We need the coupling between a reducer's turning output and the robot forearm that it carries.

Measure from the reducer's output face, toward the forearm.
- Reducer: a round hub, 86 mm in diameter, with eight M6 threads on a 60 mm circle, 13 mm deep.
- The fixed housing round it is 122 mm across and ends at −3 mm.
- Forearm: its face is at 11 mm, with a 76 mm centring bore 4 mm deep. Eight M6 screws come from the forearm's side on a 104 mm circle, at 66, 82, 98 and 114° and their mirror images below.
- A 25 mm steel cable tube is held on the axis.
- A 4 mm gauge pin must fit the rim at 0°, in line with one in the fixed housing, to set the joint's zero.

It carries 137 N m of torque, and up to 700 N m of bending when the arm's drives pull at their peak. Keep it light. 150 a year.

This is a round adapter with three centring fits, so it is turned from 6061 and then drilled.

On the reducer's side an 86 mm recess, 2 mm deep, drops over the hub. That brings the rim to −2 mm, 1 mm clear of the fixed housing. On the other side a 76 mm spigot, 3 mm high, enters the forearm. The 25 mm bore takes the tube as a press fit.

The rim is 13 mm thick, which offers the forearm's M6 screws up to two diameters of thread in aluminium. The two rows stand about 99 mm apart, so 700 N m pulls each screw with 1.8 kN.

The reducer's screws sit in 6 mm counterbores, so their heads end flush with the spigot. At 120 mm the rim stays just inside the housing's outline. A 4 mm reamed hole in it takes the gauge pin.

The model, in CadQuery:

```python
"""J4 flange. z = 0 is the rim's face toward the reducer, and z rises toward the forearm; the reducer's output face lies at z = 2."""

import math
import cadquery as cq

REGISTER = 3
SW_J4_HUB = 86
J4_FLANGE_X, J4_FLANGE_D, J4_FLANGE_PCD = (167, 180), 120, 104
J4_SPIGOT = 76
J4_OUT_PCD = 60
TUBE = (25, 21)
FOREARM_SCREW_ANGLES = (66, 82, 98, 114)
CLEARANCE = {3: 3.4, 4: 4.5, 5: 5.5, 6: 6.6, 8: 9, 10: 11, 16: 18}
COUNTERBORE = {3: 6, 4: 8, 5: 10, 6: 11, 8: 14, 10: 18, 16: 34}
FIT, LEAD_IN = 0.04, 0.5  # play of a pilot, taken off the shaft; chamfer at a seat's mouth


def polar(r, angle):
    return r * math.cos(math.radians(angle)), r * math.sin(math.radians(angle))


def zero_hole(origin, d=4):
    """A reamed blind hole that runs from origin toward -X."""
    # each axis has one on either side: at its zero a gauge plate lies flat on pins stuck into both
    depth, core = 1.5 * d, d - 0.2
    tip = core / 2 * math.tan(math.radians(20))
    return (
        cq.Workplane("XY", origin=origin)
        .polyline([(0, 0), (0, d / 2), (-depth, d / 2), (-depth, core / 2), (-depth - 1, core / 2), (-depth - 1 - tip, 0)])
        .close()
        .revolve(360, (0, 0, 0), (1, 0, 0))
    )


J4_FLANGE_T = J4_FLANGE_X[1] - J4_FLANGE_X[0]
J4_FLANGE_OUTSIDE = [(J4_FLANGE_D / 2 - 1, 0), (J4_FLANGE_D / 2, 1), (J4_FLANGE_D / 2, J4_FLANGE_T), ((J4_SPIGOT - FIT) / 2, J4_FLANGE_T),
                     ((J4_SPIGOT - FIT) / 2, J4_FLANGE_T + REGISTER - LEAD_IN), (J4_SPIGOT / 2 - LEAD_IN, J4_FLANGE_T + REGISTER)]
J4_FLANGE_INSIDE = [(SW_J4_HUB / 2 + LEAD_IN, 0), (SW_J4_HUB / 2, LEAD_IN), (SW_J4_HUB / 2, 2), (TUBE[0] / 2, 2),
                    (TUBE[0] / 2, J4_FLANGE_T + REGISTER - LEAD_IN), (TUBE[0] / 2 + LEAD_IN, J4_FLANGE_T + REGISTER)]

result = (
    cq.Workplane("XZ")
    .polyline(J4_FLANGE_OUTSIDE + J4_FLANGE_INSIDE[::-1])
    .close()
    .revolve(360, (0, 0, 0), (0, 1, 0))
    # reducer
    .faces(">Z")
    .workplane(origin=(0, 0, 0))
    .polarArray(J4_OUT_PCD / 2, 0, 360, 8)
    .cboreHole(CLEARANCE[6], COUNTERBORE[6], 6)
    # forearm
    .faces(">Z")
    .workplane(origin=(0, 0, 0))
    .pushPoints([polar(J4_FLANGE_PCD / 2, side * a) for side in (-1, 1) for a in FOREARM_SCREW_ANGLES])
    .hole(6)
    # zero
    .cut(zero_hole((J4_FLANGE_D / 2, 0, J4_FLANGE_T / 2)))
)
```
